- Joins a belt drive's housing to the end of an aluminium axis profile. Datum: the profile's mid-width (a) and its back (h).
- Profile: a ±40, 26 high, 30 at the +a edge; M4 threads in its end at (5, 11.7) and (31, 11.7).
- Housing: flat face from a = −46.5 to −11.5, with M4 threads at (−29, 19), (−15.5, 12) and (−15.5, 26).
- Belt: 15 wide, centred on a = −29. It passes at h = 3.75 to 5.25 and 32.75 to 34.25, with 2 mm teeth facing inward.
- The motor's flank runs 8.8 mm from the profile's end, over a > −11.5.
- A stop block, a = 2.5 to 36.5 and h = 19 to 24, must be caught if it slips, at 90 N.
- Belt tension pulls the housing toward the profile with 180 N.
- Indoors; 40 a year.

Belt tension presses this plate against the profile, so its screws mostly locate it, and two into the profile are enough. I mill it from 6061 plate, 8 mm thick, which leaves 0.8 mm to the motor.

That gap decides the screws. The two that enter the profile have their heads sunk 4.3 mm into the outer face, under the motor. The three that hold the housing go in from the other side, sunk as deep, so the plate still lies flat on the profile. The plate is therefore screwed to the housing first and to the profile second, before the motor goes on.

Two windows of 19 x 6 mm let the belt through with 2 mm at each edge and 1.25 mm behind its back. Around the upper one the plate rises to 40 mm, which leaves 4.5 mm of metal over it. On the other side it stays at the profile's 30 mm, high enough to catch the stop block.

The model, in build123d:

```python
"""Drive end plate."""

from build123d import *

CLEAR = {3: 3.4, 4: 4.5, 5: 5.5, 6: 6.6, 8: 9}
COUNTERBORE = {3: 6, 4: 7.5, 5: 10}
AXIS_W = 80
AXIS_H = 30
BELT_A = -29
PORTS = [(5, 11.7), (31, 11.7)]
PULLEY_H = 19
PULLEY_W = 16
FLANGE_T = 1
FLANGE_HUB_T = 0.5
END_T = 8
END_HIGH = 40
END_STEP_A = -10
DRIVE_END_A = -46.5
END_GRIP = 3.7
WINDOW_L, WINDOW_W, WINDOW_Y = 19, 6, 13.5  # the belt's ways
CAVITY_Z = 8
BELT_Z = CAVITY_Z + FLANGE_HUB_T + FLANGE_T + PULLEY_W / 2
MOTOR_A = BELT_A + BELT_Z
DRIVE_FIXINGS = [(0, BELT_Z), (-7, 4), (7, 4)]
DOWN = (Align.CENTER, Align.CENTER, Align.MAX)


def facing(way, *points):
    return [Location(Plane(origin=point, z_dir=way)) for point in points]


def bore(d, depth, lead=0):
    Cylinder(d / 2, depth, align=DOWN, mode=Mode.SUBTRACT)
    if lead:
        Cone(d / 2, d / 2 + lead, lead, align=DOWN, mode=Mode.SUBTRACT)


def counterbored(m, depth, grip):
    bore(CLEAR[m], depth)
    bore(COUNTERBORE[m], depth - grip)


DRIVE_END_HOLES = [(MOTOR_A - z, PULLEY_H + y) for y, z in DRIVE_FIXINGS]
a0 = DRIVE_END_A
head_holes = DRIVE_END_HOLES
out = -1

with BuildPart() as plate:
    with BuildSketch(Plane.XZ) as face:
        Polygon((a0, 0), (AXIS_W / 2, 0), (AXIS_W / 2, AXIS_H), (END_STEP_A, AXIS_H), (END_STEP_A, END_HIGH), (a0, END_HIGH), align=None)
        fillet(face.vertices().filter_by(lambda v: (v.X, v.Y) == (END_STEP_A, AXIS_H)), 5.5)
        with Locations((BELT_A, PULLEY_H)), GridLocations(0, 2 * WINDOW_Y, 1, 2):
            RectangleRounded(WINDOW_L, WINDOW_W, 2, mode=Mode.SUBTRACT)
    extrude(amount=END_T, dir=(0, out, 0))
    with Locations(*facing((0, out, 0), *[(a, out * END_T, h) for a, h in PORTS]), *facing((0, -out, 0), *[(a, 0, h) for a, h in head_holes])):
        counterbored(4, END_T, END_GRIP)

result = plate.part
```
